The motor driver chip of a small rover gives off 3.2 W in still air of up to 35 °C, and its tab should stay below about 100 °C. Design what cools it, for ten rovers a year.

The chip stands upright on a circuit board. Its metal tab is 20 mm wide, with a hole for an M3 screw 17.8 mm above the board. Behind the tab's back face the board has two holes, 17 mm apart and 2 mm back, for solder pins whose collars are 0.8 mm high. Screw heads on the board leave 32 mm of width, and a deck hangs 41 mm above the board.

3.2 W and a 65 K rise allow about 20 K/W. Stock extrusion for this chip package comes close to that in a short length, so at ten a year I saw it and avoid milling fins. A 30 mm piece has about 50 cm² of surface. I estimate 17 K/W, so the rise is 3.2 x 17 = 54 K and the tab reaches about 89 °C.

The section is 23 x 16 mm: a 4 mm base, six fins 1.1 mm thick on the back, and two wings in front with 20.8 mm between them, so the tab fits in. The collars lift the piece 0.8 mm off the board, so the M3 thread is tapped 17 mm above its lower end. It comes out in the gap between the two middle fins. Two holes, 1.5 mm across and 5 mm deep, take the pins in the middle of the base.

CAD program (OpenSCAD, mm):

```openscad
// Heat sink. z = 0 is its lower end, 0.8 mm above the board; y = 0 is the face that the chip bears on.

$fn = 96;

SINK = [23, 16, 30];  // 50 cm2, about 17 K/W
SINK_LIFT = 0.8;  // its pins' collars hold it this far above the board
SINK_PINS = 17;  // apart
SINK_PIN_HOLE = [1.5, 5];  // across and deep
SINK_BASE = 4;
SINK_WING = 4;
SINK_FINS = 6;
FIN_T = 1.1;
CHIP_SCREW_Z = 17.8;  // Multiwatt 15 package
SINK_SCREW_Z = CHIP_SCREW_Z - SINK_LIFT;
eps = 0.01;

function in_line(count, pitch) = [for (k = [0 : count - 1]) (k - (count - 1) / 2) * pitch];

// The extruded section; y = 0 is the face that the chip bears on.
module sink_outline() {
    tips = SINK[1] - SINK_WING;
    fins = in_line(SINK_FINS, (SINK[0] - FIN_T) / (SINK_FINS - 1));

    translate([-(SINK[0] - FIN_T) / 2, 0])
        square([SINK[0] - FIN_T, SINK_BASE]);
    for (x = fins)
        translate([x - FIN_T / 2, 0])
            square([FIN_T, tips]);
    // the outer fins run on past the face as wings
    for (x = [fins[0], fins[SINK_FINS - 1]])
        translate([x - FIN_T / 2, -SINK_WING])
            square([FIN_T, SINK[1]]);
}

difference() {
    linear_extrude(SINK[2])
        sink_outline();
    translate([0, SINK_BASE / 2, SINK_SCREW_Z])
        rotate([90, 0, 0])
            cylinder(r = 1.5, h = SINK_BASE + 2 * eps, center = true);  // M3
    for (x = in_line(2, SINK_PINS))
        translate([x, SINK_BASE / 2, -eps])
            cylinder(d = SINK_PIN_HOLE[0], h = SINK_PIN_HOLE[1] + eps);
}
```
